The battery hatch of an outdoor turf robot has to keep out hose jets (IPX5), and it needs a seal that survives being opened for battery changes.

The opening is 166 × 88 mm with 3 mm corner radii. A flat land about 3.4 mm wide runs round it; its outer edge measures 173.2 × 95.2 mm with 6.6 mm corners. The cover's face is flat and stops 2 mm off the land, on four hard stops outside the seal. A spigot on the cover enters the opening with 0.4 mm of clearance a side, so nothing may hang over the opening's edge. Expect sun-warmed plastic, rain, sand and rubber dust. We build 500 machines a year, with one seal in each.

The gap is fixed at 2 mm, so the free thickness sets the squeeze. I take 3 mm closed-cell EPDM foam, which is pressed by a third. It stands weather, and its closed cells don't soak up water. A solid rubber strip would need far more force to close by that much, and would bow the cover between its stops.

The outline follows the land's outer edge, 173.2 × 95.2 mm with 6.6 mm corners. The band is 3.2 mm wide, which leaves about 0.2 mm to the opening, so the spigot doesn't catch it while the band stays in place. The land stands upright, and a loose foam band this slim would sag and, after 0.2 mm, hang over the opening's edge. So I order the foam with adhesive on one face, an acrylic grade for low-surface-energy plastics, because common grades grip polypropylene poorly. The land is wiped with alcohol and the frame stuck to it, flush with the land's outer edge, before the cover goes on. The other face is bare, so the seal stays on the land when the cover comes off for a battery change. It is one closed frame with no joint to leak. A steel-rule die cuts it from sheet in one stroke, and the constant width and rounded corners suit such a die.

The part in build123d (millimetres):

```python
"""Tail gasket."""

import math
from build123d import *

GASKET_T = 3  # foam, free; the face at z = 0 is self-adhesive and sticks to the land
GASKET_W = 3.2
HATCH_Y = 83
HATCH_Z0 = 96
HATCH_Z1 = 184
CUT = Mode.SUBTRACT


def oblong(x0, x1, y0, y1, r=0):
    return [(x0, y0, r), (x1, y0, r), (x1, y1, r), (x0, y1, r)]


def bends(corners, inset=0):
    """For each corner (x, y, radius) of an anticlockwise plan moved in by inset: its apex, radius, and the start, middle and end of its arc."""
    found = []
    for before, here, after in zip(corners[-1:] + corners[:-1], corners, corners[1:] + corners[:1]):
        point = Vector(*here[:2])
        come, go = (point - Vector(*before[:2])).normalized(), (Vector(*after[:2]) - point).normalized()
        turn = math.atan2(come.cross(go).Z, come.dot(go))
        side, left = math.copysign(1, turn), Vector(-come.Y, come.X)
        apex = point + (left + Vector(-go.Y, go.X)) * (inset / (1 + come.dot(go)))
        radius = max(here[2] - inset * side, 0.3) if len(here) > 2 and here[2] else 0
        reach = radius * math.tan(abs(turn) / 2)
        centre = apex - come * reach + left * radius * side
        middle = centre + (apex - centre).normalized() * radius if radius else apex
        found.append((apex, radius, apex - come * reach, middle, apex + go * reach))
    return found


def plan(corners, z=0, inset=0):
    """A sketch at height z: straight sides between rounded corners."""
    arcs, edges = bends(corners, inset), []
    for (_, radius, start, middle, end), following in zip(arcs, arcs[1:] + arcs[:1]):
        if radius:
            edges.append(Edge.make_three_point_arc(start, middle, end))
        edges.append(Edge.make_line(end, following[2]))
    return Face(Wire(edges)).moved(Location((0, 0, z)))


TAIL_GASKET = oblong(-HATCH_Y - 3.6, HATCH_Y + 3.6, HATCH_Z0 - 3.6, HATCH_Z1 + 3.6, 6.6)
corners = TAIL_GASKET
width = GASKET_W
thickness = GASKET_T

with BuildPart() as gasket:
    extrude(plan(corners), thickness)
    extrude(plan(corners, inset=width), thickness, mode=CUT)

result = gasket.part
```
